The camera deck of a robotic mower needs a roof with openings, which sheds rain and clamps a gasketed control plate below it.

Datum: ground under the drive axle; y rearward, z up, mm.
- The deck's wall spans x ±123 at y -290, ±118 at y -20, and y -372 to 104. Its rim will follow the roof's underside, 2 mm lower, over a foam bead.
- Screws rise from the wall's towers, with seats at z 214, at (±84,-328), (±84,-195), (±84,-40) and (±54,85).
- The control plate's gasket lies level at z 241. Its screw seats are at z 232, free in number, within x ±77 and y -353 to 83.
- Panel and lid fill an area 129 wide from y -344 to 51, or 56 with the lid open, with front corners of radius 20, level with z 244. The lid has a notch for the stop button, 78 wide from y 31.
- A stop button, 74 x 30, moves up and down at y 51.
- Sun, hose, a leaning hand. 50,000 a year.

Gasket and lid fix the middle: a flat 3 mm thick, between z 241 and 244. From there the roof falls outward to a lip 2.2 mm thick, which overhangs the deck's wall by 3 to 10 mm, so that rain drips off outside the bead. It is moulded in ASA for the sun and painted.

The main opening is 130 mm wide and leaves 0.5 mm beside panel and lid. The button's leaves 1 mm beside and behind it, since it moves; in front it runs into the main one.

Eight bosses, 7.6 mm thick, hang down to z 214 to meet the towers' screws. For the control plate there are ten smaller ones: three along each side and two across each end. The end ones matter, because the strip in front of the opening is only 30 mm wide and would bow off the squeezed gasket without them. All screws enter from below, so the painted face has no holes.

The model, in FreeCAD:

```python
"""Deck frame."""

import math
import FreeCAD as App
import Part
from FreeCAD import Vector

WALL = 3.0
SIDES = (1, -1)
LARGE = {"pilot": 3.1, "boss": 7.6}  # thread-forming screws
SMALL = {"pilot": 2.3, "boss": 6.0}
FRAME_EDGE = [(28, -375, 241), (62, -372, 239), (92, -368, 236), (108, -361, 235), (117, -328, 233), (131, -290, 232), (129, -245, 232), (128, -130, 232), (126, -20, 233), (123, 30, 235), (106, 61, 236), (83, 100, 236), (67, 114, 236), (30, 114, 236)]
FRAME_CREASE = [(26, -364, 243), (56, -362, 243), (82, -359, 242), (94, -352, 242), (95, -322, 242), (95, -286, 242), (94, -245, 242), (93, -130, 242), (92, -20, 242), (91, 26, 242), (86, 56, 242), (74, 90, 242), (60, 100, 242), (28, 100, 242)]
FRAME_FLAT = [(24, -352), (48, -352), (66, -352), (75, -346), (75, -318), (75, -284), (75, -245), (75, -130), (75, -20), (75, 24), (75, 56), (72, 78), (52, 82), (26, 82)]
FRAME_LIP = 2.2
DECK_TOP = 244
FRAME_SCREWS, FRAME_SEAT = [(84, -328), (84, -195), (84, -40), (54, 85)], 214  # frame to deck
PANEL_X = 64.5
PANEL_FRONT = -344
PANEL_R = 20
CUP_Z = 232
CONSOLE_SCREWS = [(76, -290), (76, -130), (76, 26), (36, -352.5), (28, 82.5)]  # along both sides and across both ends, they draw the frame onto the console's gasket
OPENING_REAR = 56.5
STOP_Y = 51
STOP_SIZE = (74, 30)


def slope(angle):
    return math.tan(math.radians(angle))


def pairs(places):
    """Each place on the left and on the right."""
    return [(side * x, y) for x, y in places for side in SIDES]


def rod(at, d, length, draft):
    """A round post or hole upward from a point; it narrows by the draft."""
    return Part.makeCone(d / 2, d / 2 - length * slope(draft), length, Vector(*at))


def boss(mouth, length, screw):
    """A screw boss, from its mouth up to its root."""
    return rod(mouth, screw["boss"], length, -0.75)


def pilot(mouth, depth, screw):
    """The cored hole of a screw boss."""
    return rod(mouth, screw["pilot"], depth, 0.55)


def ring(points, z=None):
    """Control points of half a ring, as they are or laid level at z."""
    return [Vector(p[0], p[1], p[2] if z is None else z) for p in points]


def curve(points, side):
    """The spline of half a ring on one side; it meets the centre plane squarely."""
    poles = [Vector(0, points[0].y, points[0].z)]
    poles += [Vector(side * p.x, p.y, p.z) for p in points]
    poles += [Vector(0, points[-1].y, points[-1].z)]
    spans = len(poles) - 3
    spline = Part.BSplineCurve()
    spline.buildFromPolesMultsKnots(poles, [4] + [1] * (spans - 1) + [4], [float(k) for k in range(spans + 1)], False, 3)
    return spline.toShape()


def skin(rings):
    """A solid through rings, with ruled steps; the first and last ring are level and capped."""
    faces = []
    for side in SIDES:
        faces += [Part.makeRuledSurface(curve(a, side), curve(b, side)) for a, b in zip(rings, rings[1:])]
    for r in (rings[0], rings[-1]):
        faces.append(Part.Face(Part.Wire([curve(r, side) for side in SIDES])))
    return Part.Solid(Part.Shell(faces))


CONSOLE_Z = DECK_TOP - WALL


def frame_rings(down=0.0):
    crease = [p - Vector(0, 0, down) for p in ring(FRAME_CREASE)]
    rim = [p - Vector(0, 0, down * FRAME_LIP / WALL) for p in ring(FRAME_EDGE)]
    return [ring(FRAME_FLAT, DECK_TOP - down), crease, rim]


def opening(x, front, rear, radii, z, height):
    """An oblong block with one radius at its front corners and another at its rear ones."""
    block = Part.makeBox(2 * x, rear - front, height, Vector(-x, front, z))
    for y, r in zip((front, rear), radii):
        corners = [e for e in block.Edges
                   if abs(e.Length - height) < 1e-6 and all(abs(v.Y - y) < 1e-6 for v in e.Vertexes)]
        block = block.makeFillet(r, corners)
    return block


root = CONSOLE_Z + 0.6
frame = skin(frame_rings() + frame_rings(WALL)[::-1])
frame = frame.cut(opening(PANEL_X + 0.5, PANEL_FRONT - 0.5, OPENING_REAR, (PANEL_R + 0.5, 1.5), CONSOLE_Z - 1, 5))
stop_y = STOP_SIZE[1] / 2 + 1
frame = frame.cut(opening(STOP_SIZE[0] / 2 + 1, STOP_Y - stop_y, STOP_Y + stop_y, (7, 7), CONSOLE_Z - 1, 5))

# bosses for the deck's body and the console
bosses = [boss((*at, FRAME_SEAT), root - FRAME_SEAT, LARGE) for at in pairs(FRAME_SCREWS)]
bosses += [boss((*at, CUP_Z), root - CUP_Z, SMALL) for at in pairs(CONSOLE_SCREWS)]
pilots = [pilot((*at, FRAME_SEAT), root - FRAME_SEAT - 1, LARGE) for at in pairs(FRAME_SCREWS)]
pilots += [pilot((*at, CUP_Z), root - CUP_Z - 1, SMALL) for at in pairs(CONSOLE_SCREWS)]
frame = frame.fuse(bosses).removeSplitter().cut(pilots)

result = frame
Part.show(result)
```
